- Floor and both sides of a rack server of up to 80 kg.
- Datum: floor underside z 0, front edge y 0, centre x 0. Rear face y 846.
- Outside width 535; rack 537. A cover slides over the sides with 0.1 mm play, its underside at z 187.8.
- M3-size fixings in each side (y; z): rear wall 837; 20/60/178. Shelf 280/450/620/790; 104. Deck 20/130/240; 173. Ears 16; 124.7/154.7. Latches 188/202; 139.7. Cross member 289/311; 149. Couplings 824.5; 125.5/141.5. Keepers 22/36; 112.8.
- Rear sill, through the floor: x ±30/±95, y 838.5.
- Board standoffs, left side: y 490 ±35/±106, z 154 ±19.
- Passing through each side: latch barb, y 58.5–72.5, z 151.7; lever claw, y 5–13, z 96.6–108.6; two lifting straps 78 wide, y 215/672, z 156.3, 196 N each, with M4 screws at z 137.
- A tray 526 wide slides on the floor and needs side guidance.
- 1,000 a year.

The rack leaves 1 mm beside each wall, too little for screw heads, and the tray needs a smooth floor. So I fold one U from 1.21 mm galvanised steel and countersink the fixings: 6 mm across and 0.78 deep, which still leaves metal under the head.

At 1,000 a year a turret punch makes holes, countersinks and ribs in one clamping, and a brake folds the two sides.

- **Sides:** they end at z 187.0, 0.8 under the cover, to clear the inside of its bends.
- **Tray guides:** a rib 3 mm high is embossed in each side at z 46, about 766 long. It leaves 0.3 mm beside the tray.
- **Lifting slots:** 78.6 × 2 mm. The strap bears on the slot's upper edge: 196 / (78 × 1.21) = 2 MPa. Holes of 5.4 mm below take clinch nuts for the M4 screws.
- **Claw windows:** 11 × 13.4 mm, so the claw can swing in and out.
- **Barb slots:** 15.4 × 5 mm.

CAD program (FreeCAD, mm):

```python
"""Chassis."""

import math

import FreeCAD as App
import Part
from FreeCAD import Vector

T = 1.21
HW, D, TOP = 267.5, 846, 187.8  # half width, depth and height under the lid: 537 x 188.7 with it, open rack 4 OU
WALL_TOP = TOP - 0.8  # the side walls clear the inside of the lid's bends
XI = HW - T
SHELF_Z = 94
RIB_H, RIB_Z = 3, 46  # tray guides
SIDES = (-1, 1)
WALL_RIVETS = [(837, z) for z in (20, 60, 178)]
SHELF_RIVETS = [(y, 104) for y in (280, 450, 620, 790)]
DECK_RIVETS = [(y, 173) for y in (20, 130, 240)]
SILL_XS = (-95, -30, 30, 95)
CROSS_SCREWS = [(y, 149) for y in (289, 311)]
EAR_Z = 139.7
EAR_SCREWS = [(16, EAR_Z + s * 15) for s in SIDES]
BARB_Y, LATCH_ROOT = D - 787.5, 180  # open rack: 787.5 from latch to rear stop
BARB_Z = 12
BARB_L = 14
LATCH_RIVETS = [(LATCH_ROOT + y, EAR_Z) for y in (8, 22)]
HANDLE_YS, HANDLE_Z, HANDLE_SCREW, STRAP_L = (215, 672), 152, -15, 78
BAIL_D = 7
STRAP_R = BAIL_D / 2 + 0.2 + T / 2
BLOCK_Z = 133.5
BLOCK_FACE = 843.5
BLOCK_SCREWS = [(-19, s * 8) for s in SIDES]
FAN_BOARD_AT, FAN_BOARD_SCREWS = (490, 154), [(s * x, u * 19) for s in SIDES for x in (35, 106) for u in SIDES]
TRAY_TOP = SHELF_Z - T - 0.4
DRIVE_Z = 114
LEVER_Z = (TRAY_TOP + DRIVE_Z - T) / 2
LEVER_H = 12
KEEPER_YS, KEEPER_ZS = (5, 16), [LEVER_Z + s * (LEVER_H / 2 + 0.7) for s in SIDES]  # the window in the side wall that takes the tip of the lever's claw
KEEPER_ARM = 7
KEEPER_SCREWS = [(y, KEEPER_ZS[1] + KEEPER_ARM / 2) for y in (22, 36)]


def about(centre, points):
    return [(centre[0] + u, centre[1] + v) for u, v in points]


def pm(half, centre=0):
    return centre - half, centre + half


def trough(half_width, bottom, radius):
    """A block up to the top of the walls, with its lower long edges rounded."""
    block = Part.makeBox(2 * half_width, D, WALL_TOP - bottom, Vector(-half_width, 0, bottom))
    edges = [e for e in block.Edges if e.BoundBox.YLength > 1 and e.BoundBox.ZMax < bottom + 1]
    return block.makeFillet(radius, edges)


def window(y, z):
    """A rectangular bar across the chassis, to cut both side walls."""
    return Part.makeBox(2 * HW, y[1] - y[0], z[1] - z[0], Vector(-HW, y[0], z[0]))


def rib(x, side):
    """A tray guide that rises inward from the plane at x."""
    length, height = 760 + 2 * RIB_H, 10 + 2 * RIB_H
    root, crest = x + side * T / 2, x - side * RIB_H  # the root reaches half a wall outward of x
    plate = Part.makeBox(
        abs(root - crest), length, height, Vector(min(root, crest), 410 - length / 2, RIB_Z - height / 2)
    )
    plate = plate.makeFillet(4 + RIB_H, [e for e in plate.Edges if e.BoundBox.XLength > 1])
    return plate.makeChamfer(RIB_H, [e for e in plate.Edges if abs(e.CenterOfMass.x - crest) < 0.001])


def sink(body, points, inward, d=6):
    """Holes for flush rivets and screws, countersunk 120 degrees where they start in this piece."""
    depth = d / 2 / math.tan(math.radians(120 / 2))
    holes = [Part.makeCylinder(3.3 / 2, 2 * T + 0.1, p, inward) for p in points]
    heads = [Part.makeCone(d / 2, 0, depth, p, inward) for p in points]
    return body.cut(holes).cut(heads)


SIDE_RIVETS = WALL_RIVETS + SHELF_RIVETS + DECK_RIVETS
BLOCK_FASTENERS = about((BLOCK_FACE, BLOCK_Z), BLOCK_SCREWS)
HANDLE_NUTS = [(y, HANDLE_Z + HANDLE_SCREW) for y in HANDLE_YS]
SILL_RIVETS = [(x, D - 7.5) for x in SILL_XS]
SIDE_SINKS = SIDE_RIVETS + BLOCK_FASTENERS + EAR_SCREWS + CROSS_SCREWS + LATCH_RIVETS + KEEPER_SCREWS

part = trough(HW, 0, 2 * T).cut(trough(XI, T, T))
for s in SIDES:
    part = part.fuse(rib(s * XI, s)).cut(rib(s * HW, s))

part = part.cut(window((BARB_Y - 1, BARB_Y + BARB_L + 0.4), pm(2.5, EAR_Z + BARB_Z - 1)))  # the rack latches' barbs pass here
for y in HANDLE_YS:
    part = part.cut(window(pm(STRAP_L / 2 + 0.3, y), pm(1, HANDLE_Z + STRAP_R)))

for s in SIDES:
    part = sink(part, [Vector(s * HW, y, z) for y, z in SIDE_SINKS], Vector(-s, 0, 0))
part = sink(part, [Vector(x, y, 0) for x, y in SILL_RIVETS], Vector(0, 0, 1))
part = part.cut([Part.makeCylinder(5.4 / 2, 2 * HW, Vector(-HW, y, z), Vector(1, 0, 0)) for y, z in HANDLE_NUTS])
part = part.cut(window(KEEPER_YS, KEEPER_ZS))
part = part.cut([
    Part.makeCylinder(4.2 / 2, 2 * T, Vector(-HW, y, z), Vector(1, 0, 0))
    for y, z in about(FAN_BOARD_AT, FAN_BOARD_SCREWS)
])

result = part.removeSplitter()
Part.show(result)
```
